Four thousand times a year we need the screw that loads a ball joint separator. It runs in an M16 x 1.5 thread through a steel arm 16.5 mm thick, and its tip presses with 19.5 kN into a round-bottomed track of 6 mm radius on a rocking lever. Measured from the arm's far face, the tip works from 11 to 49 mm out. The track tilts as the lever rocks, by 22 degrees at the short end and 10 degrees the other way at the long end, and the tip has to slide along it.

A mechanic turns it with a 21 mm spanner or socket, up to 40 Nm, and the load must stay on when he lets go. The 19.5 kN is the rated load; the full 40 Nm can give 28 kN with an oiled thread and 32 kN with a greased one. The socket mustn't slide down onto the arm. It gets oil, salt and brake dust.

Reach sets the length. The tip must stand 49 mm beyond a 16.5 mm arm, 65.5 mm in all, and the flange sits 77 mm from the tip, so it stays clear of the arm. The first 11 mm are a plain 11 mm point with a domed end of 5.5 mm radius, which fits the 6 mm track and slides as it tilts. At the shortest reach the thread begins right at the arm's far face, so most of the arm still holds it.

At full reach the 10 degree tilt pushes sideways with 3.4 kN. Over the 43.5 mm to the dome's centre, on a 14.2 mm core, that and the thrust make about 650 MPa. At the 32 kN of a greased thread and the full 40 Nm it is up to about 1080 MPa, so I choose 42CrMo4 at 48 HRC, which yields at about 1400 MPa.

The 26 mm flange stops the socket. Above it is a hexagon 20.85 mm across flats and 14.5 mm high, then a short round stub. A relief groove under the flange lets the threading tool run out. Heading tools wouldn't pay at this volume, so it is turned from bar, the flats are milled, and it is blackened.

The part in FreeCAD (millimetres):

```python
"""Forcing screw: z = 0 is at its tip, and the head is at the top."""

import math

import FreeCAD as App
import Part
from FreeCAD import Vector

thread_d = 16
point_d, point_len, thread_len, thread_chamfer, neck_fillet = 11, 11, 66, 1.25, 0.8
relief_d, relief_w = 13.5, 2.5
flange_d, flange_t, flange_chamfer = 26, 4, 0.5
hex_af, hex_d, hex_h, hex_root_r, hex_chamfer = 20.85, 24, 14.5, 1, 2  # ISO 272 hexagon, in the middle of its band for a 21 mm spanner
stub_d, stub_h, stub_r = 11, 8, 2
flange_z = point_len + thread_len
hex_z = flange_z + flange_t
stub_z = hex_z + hex_h

point_r, thread_r, relief_r, flange_r, hex_r = point_d / 2, thread_d / 2, relief_d / 2, flange_d / 2, hex_d / 2
tip = Part.Arc(
    Vector(0, 0, 0),
    Vector(0, point_r * math.sqrt(0.5), point_r * (1 - math.sqrt(0.5))),
    Vector(0, point_r, point_r),
).toShape()
outline = Part.makePolygon([Vector(0, r, z) for r, z in [
    (point_r, point_r), (point_r, point_len),
    (thread_r - thread_chamfer, point_len), (thread_r, point_len + thread_chamfer),
    (thread_r, flange_z - relief_w - thread_chamfer), (relief_r, flange_z - relief_w), (relief_r, flange_z),
    (flange_r - flange_chamfer, flange_z), (flange_r, flange_z + flange_chamfer),
    (flange_r, hex_z - flange_chamfer), (hex_r, hex_z + flange_chamfer),
    (hex_r, stub_z - hex_chamfer), (hex_r - hex_chamfer, stub_z),
    (stub_d / 2, stub_z), (stub_d / 2, stub_z + stub_h), (0, stub_z + stub_h), (0, 0)]])
profile = Part.Face(Part.Wire([tip] + outline.Edges))
screw = profile.revolve(Vector(0, 0, 0), Vector(0, 0, 1), 360)

necks = [(point_r, point_len), (relief_r, flange_z), (stub_d / 2, stub_z)]  # radius, height
neck_edges = [
    e for e in screw.Edges
    if not e.Degenerated and isinstance(e.Curve, Part.Circle)
    and any(abs(e.Curve.Radius - r) < 0.01 and abs(e.Curve.Center.z - z) < 0.01 for r, z in necks)
]
screw = screw.makeFillet(neck_fillet, neck_edges)
top = max(screw.Faces, key=lambda f: f.CenterOfMass.z)
screw = screw.makeFillet(stub_r, top.Edges)

flat = Part.makeBox(flange_d, flange_d, 2 * hex_h, Vector(-flange_r, hex_af / 2, hex_z))
flat = flat.makeFillet(hex_root_r, [e for e in flat.Edges if e.BoundBox.XLength > 1])
for i in range(6):
    screw = screw.cut(flat.rotated(Vector(0, 0, 0), Vector(0, 0, 1), 60 * i))

result = screw
Part.show(result)
```
